- The pivot of a small plastic hatch on top of a garden robot.
- Hatch knuckle: 84 mm wide, bore 4.25 mm, must swing freely.
- On each side of it, 0.5 mm away, a plastic eye in the console: bore 3.97 mm, straight up to 48 mm from the knuckle's middle, then opening outward.
- The console's outer sides are 112 mm apart at this height. Nothing may stick out.
- Pushed in from one side at assembly and held without further parts; a dealer can drive it out with a punch.
- A hard tug on the hatch puts 50 N on it.
- Rain, hosing, fertiliser.
- 20,000 a year.

One 4 mm pin does everything here. It has 0.25 mm of play in the knuckle, so the hatch swings on it, and it is 0.03 mm larger than the eyes, so they grip it. Near the end that goes in last, a straight knurl 6 mm long bites into its eye. Without it, only the 0.03 mm would hold the pin. It is rolled on, from 1.5 mm off the end, and its 40 ridges are 4.15 mm across their crests, so that it bites 0.09 mm deep. The grooves between them, 3.85 mm across, take some of the plastic that the ridges push aside.

The eyes' straight parts end 48 mm from the middle. A length of 100 mm fills both and leaves each end 6 mm inside the console's side, out of sight but within reach of a punch.

Strength isn't in question. 25 N at each eye is 25 / 12.6 = 2 MPa in shear. Bending counts for more: if all 50 N pulled at the middle of the 85 mm between the eyes, it would be 50 × 85 / 4 / 6.3 = 169 MPa. Even soft 304 bears about 205 MPa before it yields, and drawn wire more. Stainless 304 is chosen for the wet.

Both ends have a 0.5 mm chamfer. The leading one finds the second eye after crossing the looser knuckle, and doesn't shave the plastic on its way. Cut from drawn wire and pointed in a header, the pin needs no turning.

The model, in CadQuery:

```python
"""Hinge pin, with its knurl. Its leading end is at z = 0, and the knuckle's middle at z = 50."""

import math

import cadquery as cq

HINGE_PIN = (4, 100)
HINGE_KNURL = (92.5, 98.5, 4.15, 3.85, 40)  # start, end, diameters across crests and grooves, number of ridges

edge = 0.5
d, length = HINGE_PIN
start, end, crests, grooves, count = HINGE_KNURL
ridges = []
for k in range(2 * count):
    r, angle = (grooves if k % 2 else crests) / 2, math.pi * k / count
    ridges.append((r * math.cos(angle), r * math.sin(angle)))

shaft = cq.Workplane("XY").circle(d / 2).extrude(start).faces("<Z").chamfer(edge)
knurl = cq.Workplane("XY", origin=(0, 0, start)).polyline(ridges).close().extrude(end - start)  # bites into the eye
tail = cq.Workplane("XY", origin=(0, 0, end)).circle(d / 2).extrude(length - end).faces(">Z").chamfer(edge)

result = shaft.union(knurl).union(tail)
```
